Design the cover that lies across the open top of a soccer robot's chest and holds its two power switches where a helper can reach them. It fits between two side walls whose inner faces are 130 mm apart; each has two M2.5 screw holes, the second 13 mm behind the first and 11.5 mm lower, and the second also holds a handle bracket that can load its screw with 60 N in shear. The switches snap into cut-outs of 19.2 × 13 mm in a panel 0.8 to 2.5 mm thick, have rims of 21 × 15 mm and reach 20 mm down; the cover comes off often to reach the computer's plugs, and four are needed a year.

A folded U does the whole job: the top carries the switches and two legs reach down to the screws. It is 2 mm 5052-H32, laser-cut and bent at 2 mm inside radius. That thickness lies inside the switches' snap range.

The U is 129.8 mm wide, so it drops between the walls with 0.1 mm to spare on each side. Its legs are 29 mm deep, which puts their edges 5.5 mm below the lower screws' axes.

A thread cut in 2 mm sheet would wear with frequent removal. Each leg therefore has two holes for pressed-in steel M2.5 nuts, and the screws come from outside. Nothing loose has to be held inside the chest.

The cut-outs are 0.2 mm longer than nominal. The switches are set apart both lengthwise and across, so a hand finds one without touching the other.

The model, in FreeCAD:

```python
"""Switch panel. Its top lies on z = 0, and z points down into the torso."""

import FreeCAD as App
import Part
from FreeCAD import Vector

SHEET = 2  # bent and light plates
BEND_R = 2
SHEET_PLAY = 0.2  # of a bent cover over or between the side plates
CLINCH_HOLE = 4.2
SIDE_Y = 65  # inner face of the side plates
PANEL_Y = SIDE_Y - SHEET_PLAY / 2
REAR_POST_X = 79
EAR_SCREWS = [(43, 173.5), (REAR_POST_X, 175), (REAR_POST_X, 146)]
PANEL_FRONT, PANEL_REAR, PANEL_TOP, PANEL_LOW = 9, 52, 197, 168
PANEL_SCREW = (30, 185)
SWITCHES = [(21, 34), (41, -14)]  # computer, servos
ROCKER_SWITCH_CUT_L = 19.2  # cut-out length
ROCKER_SWITCH_CUT_W = 13  # cut-out width


def rounded(width, height, length, z, r):
    """A block along x, centred on y = 0, with its two long edges at the low z rounded."""
    w = width / 2
    block = Part.makeBox(length, width, height, Vector(0, -w, z))
    edges = [e for e in block.Edges
             if abs(e.CenterOfMass.z - z) < 1e-6 and abs(abs(e.CenterOfMass.y) - w) < 1e-6]
    return block.makeFillet(r, edges)


def channel(width, legs, length, t=SHEET, r=BEND_R):
    """A bent U along x: its web lies on z = 0, and the sizes are outside."""
    return rounded(width, legs, length, 0, r + t).cut(rounded(width - 2 * t, legs, length, t, r))


panel = channel(2 * PANEL_Y, PANEL_TOP - PANEL_LOW, PANEL_REAR - PANEL_FRONT)
panel.translate(Vector(PANEL_FRONT, 0, 0))

cuts = []
for x, y in SWITCHES:
    w, l = ROCKER_SWITCH_CUT_W, ROCKER_SWITCH_CUT_L + 0.2
    cuts.append(Part.makeBox(w, l, SHEET, Vector(x - w / 2, -y - l / 2, 0)))
for k in (-1, 1):
    for x, z in (PANEL_SCREW, EAR_SCREWS[0]):
        cuts.append(Part.makeCylinder(CLINCH_HOLE / 2, SHEET, Vector(x, k * PANEL_Y, PANEL_TOP - z), Vector(0, -k, 0)))

result = panel.cut(cuts)
Part.show(result)
```
